Between the two cheeks of a quadcopter's camera cage, 24.4 mm apart inside, runs a cross bar that sets their distance and carries the mount of an action camera. An M2 x 6 screw enters each end along the bar's axis, through a 1.6 mm web. The mount wraps round the bar, needs a wall of at least 1.5 mm, and puts up to 12 N on it in hard turns. A tilting camera sweeps past with its corner 4.6 mm from the bar's axis. 2,000 are needed a year.

The passing camera leaves a radius of 4.6 mm for bar and mount together. With 1.5 mm of mount round it, the bar could be about 6 mm thick; I make it 5 mm and leave some air.

That is plenty for the load. Taken at mid-span, 12 N gives 12 x 24.4 / 4 = 73 N mm, or about 6 MPa on a section modulus of 12 mm³. The threads matter more than the bending, which speaks for 7075 over a plastic spacer.

It is turned from bar to 24.4 mm, so its square ends set the cheeks apart. A 1.6 mm hole runs right through and is tapped M2 for 6 mm from each end. The screws engage 4.4 mm and can't bottom. Both ends have 0.3 mm chamfers.

The part in OpenSCAD (millimetres):

```openscad
// Cage bar.

$fn = 96;

STANDOFF_D = 5;
BAR_TAP = 6;
SPACER_CHAMFER = 0.3;
M2_CORE = 1.6;
CHEEK_IN = 12.2;
length = 2 * CHEEK_IN;
thread = 2;
core = M2_CORE;
depth = BAR_TAP;
eps = 0.01;

module chamfered_cylinder(r, h, c) {
    rotate_extrude()
        polygon([
            [0, 0], [r - c, 0], [r, c],
            [r, h - c], [r - c, h], [0, h]
        ]);
}

module post() {
    difference() {
        chamfered_cylinder(STANDOFF_D / 2, length, SPACER_CHAMFER);
        translate([0, 0, -eps])
            cylinder(r = core / 2, h = length + 2 * eps);
        for (z = [-eps, length - depth])
            translate([0, 0, z])
                cylinder(r = thread / 2, h = depth + eps);
    }
}

post();
```
